The two glued halves of a quadcopter's camera housing leave an opening in front, which this part fills around the lens. It is what the buyer looks at. Measure from the housing's front plane and the opening's centre.

- The opening is 19.1 mm wide and 9.5 mm high, with corners of about 3 mm radius. The housing's front falls back from the centre with its draft, by 0.12 mm at the opening's ends.
- Behind each end is a slot in the housing, 1.0 to 2.15 mm back and 5.4 mm high, reaching 10.2 mm from the centre.
- The lens barrel is 4.4 mm across, 4.3 mm toward the aircraft's right. Its tip lies 0.25 mm back, and a 6 mm shoulder follows 1.15 mm back.
- Fingers push here with about 3 N.
- The part goes in before the halves close, and must then stay without screws.
- 100,000 a year.

I choose dark grey polycarbonate. It is tough against knocks, and dark around the lens. It does scratch easily, and fingers and bags will rub this surface, so the front gets a fine matt texture that hides the marks.

The plate is 19 × 9.4 mm and 1.15 mm thick, with 0.05 mm to the opening all round. It lies flush with the housing at the middle, and stands 0.12 mm proud at both ends, where the housing's front falls back. A tab behind each end enters the slot of its half, so closing the housing traps the plate. The plate's back also touches the lens's shoulder, so the tabs and the camera module share a finger's push. That sets the thickness: a 1.2 mm plate would reach 0.05 mm too far, and would be lifted or press the module back.

The hole is 4.5 mm. At 4.4 mm, the barrel's own size, it would leave no play, and a slightly small hole or thick barrel wouldn't go together. With 0.1 mm of play it still centres the barrel within 0.05 mm. The lens stays 0.25 mm behind the front, so a camera laid on its face doesn't rest on glass. A shallow round recess frames the lens, and a square one of the same 0.15 mm depth balances it on the left. The plate narrows slightly toward both ends to follow the draft of the halves. The gate is on a tab, where it is hidden.

The model, in OpenSCAD:

```openscad
// Camera face. The origin is on the camera's tilt axis, 7.3 behind the housing's front plane and
// level with the opening's centre; +x points back, +y to the aircraft's right, +z up.

$fn = 96;
eps = 0.01;

THIN = 1.0;  // from the housing's front plane to its slots
DRAFT = 0.7;
CAMERA_FRONT = -7.3;
CAMERA_HALF = 11.2;
FACE_W = 19.0;
FACE_H = 9.4;
FACE_R = 3.0;
LENS_Y = 4.3;

front = CAMERA_FRONT + THIN;
recess = 0.15;

module block(x0, x1, y0, y1, z0, z1) {
    translate([x0, y0, z0]) cube([x1 - x0, y1 - y0, z1 - z0]);
}

module pair() {
    children();
    mirror([0, 1, 0]) children();
}

// Extrudes a profile, drawn in y and z, toward +x.
module extrude_back(x, length) {
    translate([x, 0, 0]) rotate([90, 0, 90]) linear_extrude(length) children();
}

// Seen from the front; it narrows a little toward both ends, which is the shells' draft.
module face_outline() {
    end = FACE_W / 2;
    high = FACE_H / 2;
    low = high - end * tan(DRAFT);
    offset(r = FACE_R) offset(delta = -FACE_R)
        polygon([[-end, -low], [0, -high], [end, -low], [end, low], [0, high], [-end, low]]);
}

difference() {
    union() {
        extrude_back(CAMERA_FRONT, THIN + 0.15) face_outline();  // its back touches the lens's shoulder
        // tabs that lie in the slots of both shells
        pair() block(front + 0.05, front + 1.1, FACE_W / 2 - 1.6, CAMERA_HALF - THIN - 0.05, -2.6, 2.6);
    }
    extrude_back(CAMERA_FRONT - eps, recess + eps) {
        translate([LENS_Y, 0]) circle(r = 3.2);
        translate([-LENS_Y, 0]) offset(r = 1) square(5.6 - 2 * 1, center = true);
    }
    // hole for the lens's barrel, with 0.1 of play
    extrude_back(CAMERA_FRONT - eps, 3 + eps) translate([LENS_Y, 0]) circle(d = 4.5);
}
```
